We need 400 treads a year for the drive wheels of an indoor load carrier on concrete. The axle runs 90 mm above the floor. The aluminium rim is 154 mm in diameter and 45 mm wide, with two grooves round it, 6 mm wide and 2 mm deep, centred 10 and 24 mm from its inner edge. One wheel carries up to 2.7 kN, runs at up to 1.6 m/s and passes on 100 N m at peak. The carrier often turns on the spot, which scrubs the tread, and it must not creep on the rim.

Scrubbing on concrete under 2.7 kN calls for a tough, hard tread, so I take a polyurethane rubber of 90 Shore A. It is pressed and vulcanised straight onto the primed rim, in a simple mould that suits 400 a year.

Axle height and rim leave a thickness of 13 mm. The tread uses the rim's full 45 mm, to keep the floor pressure down. At peak torque the floor drags on the tread with 100 N m / 0.09 m = 1.1 kN. That force passes into the rim close to the contact patch, not all round. Over a patch of roughly 28 x 40 mm the bond sees about 1 MPa, and a sound vulcanised bond holds several times that. Rubber also fills both grooves, so that the tread can't walk sideways if the bond starts to fail at an edge.

The outer edges are rounded to 4 mm, because sharp ones would tear when the wheel turns on the spot. The running face is plain.

The part in build123d (millimetres):

```python
"""Tyre."""

import math
from build123d import *

WHEEL_D = 180
WHEEL_W = 45
TYRE_EDGE_R = 4
RIM_D = 154
RIM_GROOVE_ZS, RIM_GROOVE_W, RIM_GROOVE_DEPTH = (10, 24), 6, 2  # they key the tread


def chamfered(profile):
    """The corners (r, z) of a turned profile; a third number is the chamfer at that corner."""
    points = []
    for k, (r, z, *size) in enumerate(profile):
        for other in (profile[k - 1], profile[(k + 1) % len(profile)]) if size else ():
            step = size[0] / math.dist((r, z), other[:2])
            points.append((r + (other[0] - r) * step, z + (other[1] - z) * step))
        if not size:
            points.append((r, z))
    return points


def turned(profile):
    """Half section of a round piece, to revolve about z."""
    with BuildSketch(Plane.XZ) as section:
        with BuildLine():
            Polyline(*chamfered(profile), close=True)
        make_face()
    return section.sketch


def tube(bore, outside, start, end):
    return turned([(bore / 2, start), (outside / 2, start), (outside / 2, end), (bore / 2, end)])


def rim_groove(z):
    return tube(RIM_D - 2 * RIM_GROOVE_DEPTH, RIM_D, z - RIM_GROOVE_W / 2, z + RIM_GROOVE_W / 2)


with BuildPart() as tyre:
    revolve(tube(RIM_D, WHEEL_D, 0, WHEEL_W), Axis.Z)
    fillet(tyre.edges().filter_by(GeomType.CIRCLE).group_by(SortBy.RADIUS)[-1], TYRE_EDGE_R)
    for z in RIM_GROOVE_ZS:
        revolve(rim_groove(z), Axis.Z)

result = tyre.part
```
